The upper teeth of an animatronic head hang from a metal deck by this piece, seen from below when the mouth opens. With x across, y rearward from the jaw's pivot and z = 0 lying 68 mm under it, the underside of the 5 mm thick deck is at z = 85 on a tongue 16 mm wide that starts at y = −39, with 3.4 mm holes at (0, −32) and (0, −24); a 1.5 mm throat plate hangs below on the same two axes. Fourteen teeth, joined by a rail at z 56 to 60, follow a half ellipse of half width 25, depth 36 and front y −59, from z 51.5 up to 62.5; from the middle they are 7.6, 5.8, 6.2, 5.6, 5.6, 7.6 and 7.4 wide and 4.5, 4.2, 5.2, 6.0, 6.4, 7.4 and 7.4 mm thick. The jaw bites the front ones with 15 N; ten a year.

The teeth sit far ahead of the only place to fasten them, so the piece is an arch, a palate and a post, printed as one in resin.

The arch follows the teeth from z = 59.1 to 65. Its sockets have 0.1 mm of room for glue, and a groove takes the rail. Above the roots, 2.4 mm of roof carries the bite.

The palate is 2.5 mm thick and joins the arch to a post of 10 by 16 mm that reaches the deck. A bite of 15 N acts 23 mm ahead of the post, or 345 N mm. Across the 44 mm wide palate that is 345 / 46 = 7.5 MPa on average. Over the post's 10 mm alone it would be 345 / 10.4 = 33 MPa, which a tough resin still bears.

The palate's front edge lies at y = −55, so that it runs 1 mm into the arch, whose inner face lies at y = −54 in the middle. An edge at y = −53 would stop short of it and leave a slit 10 mm long and up to 1 mm wide behind the front teeth, open to view from below.

Two 2.3 mm holes run right through the post for thread-forming screws of 2.9 mm. One pair comes down through the deck, the other up through the throat plate. The screws are 13 mm long: past the 5 mm deck the upper ones reach 8 mm into the post, and past the throat plate the lower ones reach 11.5 mm. In 22.5 mm of height they stay 3 mm apart.

CAD program (build123d, mm):

```python
"""Upper gum."""

import math
from build123d import *

BOND = 0.2
MAIN_DECK_Z = 85
TEETH = [(7.6, 4.5, 0), (5.8, 4.2, 0.6), (6.2, 5.2, 0.4), (5.6, 6, 1), (5.6, 6.4, 1.6), (7.6, 7.4, 2.2), (7.4, 7.4, 2.8)]
UPPER_ARCH = (25, 36, -59)
UPPER_BITE_Z = 51.5
GUM_TOP_Z = 65
GUM_SCREWS = [(0, -32), (0, -24)]
PALATE_T = 2.5
ADD, CUT = Mode.ADD, Mode.SUBTRACT


def across(axis, at):
    """The sketch plane square to an axis: (y, z) on x, (x, z) on y and (x, y) on z."""
    return {"x": Plane.YZ.offset(at), "y": Plane.XZ.offset(-at), "z": Plane.XY.offset(at)}[axis]


def pulled(sketch, axis, span, mode):
    extrude(sketch, span[1] - span[0], dir={"x": (1, 0, 0), "y": (0, 1, 0), "z": (0, 0, 1)}[axis], mode=mode)


def prism(axis, corners, span, mode=ADD):
    """Extrudes an outline along an axis over span; a corner's third number is its radius."""
    with BuildSketch() as flat:
        Polygon(*[c[:2] for c in corners], align=None)
        for c in corners:
            if len(c) > 2:
                fillet(flat.vertices().sort_by_distance((*c[:2], 0))[0], c[2])
    pulled(across(axis, span[0]) * flat.sketch, axis, span, mode)


def boss(axis, places, d, span, mode=ADD):
    with BuildSketch(across(axis, span[0])) as circles:
        with Locations(*places):
            Circle(d / 2)
    pulled(circles.sketch, axis, span, mode)


def bore(axis, places, d, span):
    boss(axis, places, d, span, CUT)


def rectangle(x, y):
    return [(x[0], y[0]), (x[1], y[0]), (x[1], y[1]), (x[0], y[1])]


def rounded(x, y, radius):
    return [(*corner, radius) for corner in rectangle(x, y)]


def flipped(points):
    return [(-p[0], *p[1:]) for p in points]


def whole(half):
    """An outline from its right half."""
    return [*half, *flipped(half)[::-1]]


def polar(radius, angle):
    return radius * math.cos(math.radians(angle)), radius * math.sin(math.radians(angle))


def arch_point(arch, run):
    """The place and heading on the right half of a dental arch, run along it from the middle."""
    half, depth, front = arch
    point, turn = Vector(0, front), 0
    while run > 0:
        turn += 0.1
        ahead = Vector(half * math.sin(math.radians(turn)), front + depth * (1 - math.cos(math.radians(turn))))
        run, step, point = run - (ahead - point).length, ahead - point, ahead
    return point, math.degrees(math.atan2(step.Y, step.X))


def arch_band(arch, width, span, mode=ADD, end=-22):
    """Extrudes a band that follows a dental arch."""
    half, depth, front = arch
    with BuildSketch(Plane.XY.offset(span[0])) as band:
        with Locations((0, front + depth)):
            Ellipse(half + width[1], depth + width[1])
            Ellipse(half + width[0], depth + width[0], mode=CUT)
        with Locations((0, end)):
            Rectangle(100, 100, align=(Align.CENTER, Align.MIN), mode=CUT)
    pulled(band.sketch, "z", span, mode)


def tooth_row(arch, bite, way, height, narrow, play=0):
    """Crowns that grow from the bite and taper into the gum: fourteen upward (way 1), or twelve downward (-1)."""
    crowns, run = [], 0
    for width, thick, back in TEETH if way > 0 else TEETH[:-1]:
        width *= narrow
        (point, heading), run = arch_point(arch, run + width / 2), run + width
        shape = [(0, 0.8, 0.2 + thick / 22), (0.14, 1.02, 0.72), (0.4, 1.08, 1), (0.7, 1.03, 0.94), (1, 0.6, 0.6)]
        for side in (1, -1):
            planes = [Plane((side * point.X, point.Y, bite + way * (back + t * (height - back + play))), x_dir=(*polar(1, side * heading), 0), z_dir=(0, 0, 1)) for t, _, _ in shape]
            crowns.append(Solid.make_loft([Wire.make_ellipse(w * width / 2 + play, d * thick / 2 + play, plane) for plane, (_, w, d) in zip(planes, shape)]))
    return crowns


with BuildPart() as gum:
    arch_band(UPPER_ARCH, (-5, 4.6), (UPPER_BITE_Z + 7.6, GUM_TOP_Z), end=-23.5)
    prism("z", whole([(11, -55), (22, -38), (23, -23.5)]), (GUM_TOP_Z - PALATE_T, GUM_TOP_Z))  # palate, which runs into the arch all round
    prism("z", rounded((-5, 5), (-36, -20), 3), (GUM_TOP_Z - PALATE_T, MAIN_DECK_Z))  # post up to the deck
    arch_band(UPPER_ARCH, (-1.3, 0.5), (UPPER_BITE_Z, UPPER_BITE_Z + 8.6), CUT, -28.9)
    add(tooth_row(UPPER_ARCH, UPPER_BITE_Z, 1, 11, 1, BOND / 2), mode=CUT)
    bore("z", GUM_SCREWS, 2.3, (GUM_TOP_Z - PALATE_T, MAIN_DECK_Z))

result = gum.part
```
